This part brings a 195 V, 100 kHz drive down to 12 V at 45 A in a server supply, and is the safety barrier between mains and output. From its centre on the board, x across and y toward the output: two 1.3 mm holes for the mains side lie at (0.5, -12) and (11.5, -12), slots 8 mm long and 1.3 wide for the two ends of the output winding at (-12.5, 12) and (-2, 12), and a copper plate 14 mm wide, centred on x 12.2, waits for the winding's middle with its underside 22 mm above the board, from y 12 on. On the mains side the resonant choke (x -11 to 0) and the upright control card (x -16.7 to -15.1) end at y -14. A live heat sink ends at y -14.5, a film wall stands at x -18, and a film hangs 29 mm up.

The ratio follows from the voltages: 195 / 16 = 12.2 V, so it is wound 16:1:1, with a centre tap so that two rectifiers can share the output. It is bought to order on a PQ32/20 ferrite, with reinforced insulation.

The core is drawn as a block of the catalogue's 32 x 22 mm and 20.5 high, with 0.2 mm of tape on every side, on a 2 mm pinned base of 33 x 27. That fits 0.5 mm short of the choke and the card, 1 short of the sink and 1.5 short of the film wall.

Each half of the output winding carries about 35 A rms, too much for round pins. Its ends are flat copper legs, 7 x 1 mm, at 5 A/mm². The tap carries both halves, so it is 11 x 1 mm. It leaves the winding sideways as an upright strip of the same section, is folded over at the top, 22 mm up, and lies under the copper plate over a length of 4 mm for soldering.

Mains pins and output legs stand at opposite ends, 24 mm apart, which keeps the barrier on the board simple. Over the core it takes more. Ferrite conducts and lies within 2 mm of the mains pins, so the core counts as mains side. A tap that started at y 9 would run 2 mm into it and join mains to output. So the tap and its upright strip start at y 12, 1 mm clear of the core, which reaches y 11.

That 1 mm is no barrier by itself: from bare ferrite to bare output copper, the plate included, the path must be at least 6.4 mm, with reinforced insulation between. The gap to the output legs is only 0.5 mm, too narrow for a 0.4 mm moulding with play, so the insulation is tape. Before it goes on the bobbin, each core half is wrapped in three layers of 0.06 mm polyester tape, any two of which must stand the test voltage. Only the mating faces and the centre post stay bare. The winding is 26.5 mm across, which leaves 0.5 mm all round for the tape in the core's 27.5 mm window. The output copper is wrapped likewise, and is bare only under the plate and from the board down; both wraps, 0.4 mm together, fit between core and legs. The bare ferrite nearest to bare copper is then the top of the centre post, 6.3 mm to the side of the soldered tap and 2.8 mm below it: √(6.3² + 2.8²) = 6.9 mm. The joint between the core halves is over 8 mm below the tap.

CAD program (FreeCAD, mm):

```python
"""Transformer."""

import FreeCAD as App
import Part
from FreeCAD import Vector

BOARD_T = 1.6
BUS_AT = (33.2, 162)
BUS_LEG = 12
BUS_H = 22
SOLDERED = {
    "T1": ((21, 144), 1, {1: (0.5, -12), 2: (11.5, -12)}),
}
WINDING_LEGS, WINDING_LEG = {3: (-12.5, 12), 4: (-2, 12)}, (7, 1)  # ends of the transformer's copper secondary
LEAD_L = BOARD_T + 1.2
CORE, TAPE_T = (32, 22, 20.5), 0.2  # PQ32/20, mains side; three layers of tape insulate it from the output copper
TAP_Y, STRIP_X = 12, 2  # the centre tap stays 1 mm clear of the core; its strip meets the winding from STRIP_X on


def upright_box(length, width, height, x, y, z):
    return Part.makeBox(length, width, height, Vector(x - length / 2, y - width / 2, z))


def add_leads(body, ref, top):
    _, d, leads = SOLDERED[ref]
    pins = [
        Part.makeCylinder(d / 2, LEAD_L + top, Vector(px, py, -LEAD_L))
        for px, py in leads.values()
    ]
    return body.fuse(pins)


def make_wound_core(ref, core, coil, base):
    """Ferrite halves round an upright coil, on a pinned bobbin."""
    bobbin = upright_box(*base, 2, 0, 0, 0)
    ferrite = upright_box(*core, 0, 0, 2)
    winding = Part.makeCylinder(coil / 2, 0.6 * core[2], Vector(0, 0, 2 + 0.2 * core[2]))
    return add_leads(bobbin.fuse([ferrite, winding]), ref, 1)


(x, y), _, _ = SOLDERED["T1"]
winding_legs = [
    upright_box(*WINDING_LEG, LEAD_L + 8, px, py, -LEAD_L)
    for px, py in WINDING_LEGS.values()
]
centre_tap = Part.makeBox(
    BUS_LEG - 1,
    BUS_AT[1] - y - 2 - TAP_Y,
    1,
    Vector(BUS_AT[0] - x - (BUS_LEG - 1) / 2, TAP_Y, BUS_H - 1),
)
# upright strip from the winding to the tap, outside the core; the tape on the output copper isn't drawn
tap_strip = Part.makeBox(
    BUS_AT[0] - x + (BUS_LEG - 1) / 2 - STRIP_X,
    1,
    BUS_LEG - 1,
    Vector(STRIP_X, TAP_Y, BUS_H - (BUS_LEG - 1)),
)
taped_core = tuple(size + 2 * TAPE_T for size in CORE)
transformer = (
    make_wound_core("T1", taped_core, 26.5, (33, 27))
    .fuse(winding_legs + [tap_strip, centre_tap])
    .removeSplitter()
)

result = transformer
Part.show(result)
```
